Between a 22 mm gear motor and the tubular body of a small gripper sits this adapter, which centres the motor and holds it against 0.4 N m of stall torque. Taking the motor's face as datum: it has a 12 mm centring boss 2 mm high and four M2.5 holes, 4 mm deep, on a 17 mm circle, for 12 mm long screws put in from the gripper's side. The body starts at 2 mm, with a 22 mm bore and a 27.5 mm outside, and two opposite M3 screws pass through its wall at 6 mm. A screw hub 10 mm across turns on the axis from 4 mm onward; screw heads must stay below 14 mm, where the body's bore narrows. Thrust is carried elsewhere. The space is dry, and 60 are needed a year.

The adapter is a small stepped ring, turned from 6061-T6 and then drilled. A 27.5 mm flange, 2 mm thick, sits flush between motor and body, and a 21.95 mm spigot, 7 mm long, centres it in the bore.

The total of 9 mm comes from the screws: 12 mm long, they enter the motor by 3 mm and can't bottom in its 4 mm holes. Their heads end at 11.5 mm.

A plain 12 mm bore does two jobs. It fits the motor's boss and leaves 1 mm round the turning hub.

The four 2.7 mm holes lie at 45° to the two M3 side threads, so they do not meet. Those side screws take the stall torque at a radius of 11 mm, which is only 18 N each.

The part in CadQuery (millimetres):

```python
"""Motor plate. X points from the motor into the gripper, and the motor's face lies at x = -24."""

import cadquery as cq

ARM_START = -22
ARM_TAIL_D = 27.5
PLATE_BORE = 22
PLATE_SCREW_X = ARM_START + 4
MOTOR_FACE = ARM_START - 2
MOTOR_BOSS = 12
PLATE_END = MOTOR_FACE + 9

# Flange and spigot, with their proud corners chamfered
plate = (
    cq.Workplane("YZ", origin=(MOTOR_FACE, 0, 0))
    .circle(ARM_TAIL_D / 2)
    .extrude(ARM_START - MOTOR_FACE)
    .edges("%CIRCLE")
    .chamfer(0.4)
    .faces(">X")
    .workplane(origin=(0, 0, 0))
    .circle((PLATE_BORE - 0.05) / 2)
    .extrude(PLATE_END - ARM_START)
    .faces(">X")
    .edges()
    .chamfer(0.4)
)

# Bore for the motor's boss
plate = (
    plate.faces(">X")
    .workplane(origin=(0, 0, 0))
    .hole(MOTOR_BOSS)
    .edges(cq.selectors.RadiusNthSelector(0))
    .chamfer(0.3)
)

# Motor screws
plate = (
    plate.faces(">X")
    .workplane(origin=(0, 0, 0))
    .polarArray(8.5, 45, 360, 4)
    .hole(2.7)
)

# M3 threads on both sides, through to the bore
plate = plate.cut(
    cq.Workplane("XZ", origin=(PLATE_SCREW_X, 0, 0))
    .circle(3 / 2)
    .extrude(PLATE_BORE / 2, both=True)
)

result = plate
```
